A hand screw pushes a brass slide toward the bar in a lathe steady rest. The datum is the slide's outer end face, where the screw pushes.

- The face has a 6.4 mm hole through a 4 mm wall. Behind it is an open slot 8.5 mm wide that ends 54 mm from the face.
- The fixed nut is M5 x 0.8 and 12 mm long. Its centre lies 14 mm behind the face with the slide fully in and 39 mm with it out; the whole nut must stay engaged.
- With the slide in, the frame's rim is 1 mm behind the face, and its surface lies 0.5 mm to one side of the screw's axis. The user's fingertips need room beside it.
- Setting by hand to 0.05 mm, with up to 50 N of push.
- Oily hands, chips, damp storage.
- 6,000 needed each year.

The nut's far end is 39 + 6 = 45 mm from the face when the slide is out, so the threaded shank is 45 mm long, and only its 0.6 mm end chamfer takes away from the last turn of thread there. With the slide out or in, it stops 9 mm short of the slot's end.

A shoulder of 8 mm bears around the 6.4 mm hole. After its 0.4 mm chamfer a ring 0.4 mm wide remains, which carries 50 N at about 6 MPa. The shoulder is 12 mm long, so the knob starts 13 mm beyond the frame's rim and leaves room for fingertips.

The knob is 12 mm in diameter and 18 mm long, with a diamond knurl for oily fingers. A push of 50 N takes about 0.05 Nm, or 8 N at the knob's edge. One turn feeds 0.8 mm, so 0.05 mm is 22.5°.

Everything is round and on one axis, so the screw is turned in one piece from free-cutting bar, with no knob to fix on. Blackening and oil keep rust off.

The model, in CadQuery:

```python
"""Adjusting screw. Origin in the shoulder that pushes the slide."""

import math

import cadquery as cq

SCREW_D = 5
SCREW_L = 45
SHOULDER_D, SHOULDER_L, SHOULDER_CHAMFER = 8, 12, 0.4
KNOB_D, KNOB_L = 12, 18
KNURL_TEETH, KNURL_DEPTH, KNURL_TWIST = 30, 0.25, 96  # diamond knurl; the twist is in degrees over the knob's length
SCREW_CHAMFER = 0.6

teeth = []
for n in range(2 * KNURL_TEETH):
    radius = KNOB_D / 2 - n % 2 * KNURL_DEPTH
    angle = math.pi * n / KNURL_TEETH
    teeth.append((radius * math.cos(angle), radius * math.sin(angle)))

right, left = (
    cq.Workplane("XY", origin=(0, 0, SHOULDER_L)).polyline(teeth).close().twistExtrude(KNOB_L, twist)
    for twist in (KNURL_TWIST, -KNURL_TWIST)
)

rim = KNOB_D / 2 - SCREW_CHAMFER
bevels = (
    cq.Workplane("XZ", origin=(0, 0, SHOULDER_L))
    .polyline([(0, 0), (rim, 0), (rim + KNOB_L / 2, KNOB_L / 2), (rim, KNOB_L), (0, KNOB_L)])
    .close()
    .revolve(360, (0, 0), (0, 1))
)
knob = right.intersect(left).intersect(bevels)

shoulder = (
    cq.Workplane("XY")
    .circle(SHOULDER_D / 2)
    .extrude(SHOULDER_L)
    .faces("<Z")
    .edges()
    .chamfer(SHOULDER_CHAMFER)
)
screw = (
    cq.Workplane("XY")
    .circle(SCREW_D / 2)
    .extrude(-SCREW_L)
    .faces("<Z")
    .edges()
    .chamfer(SCREW_CHAMFER)
)

result = knob.union(shoulder).union(screw)
```
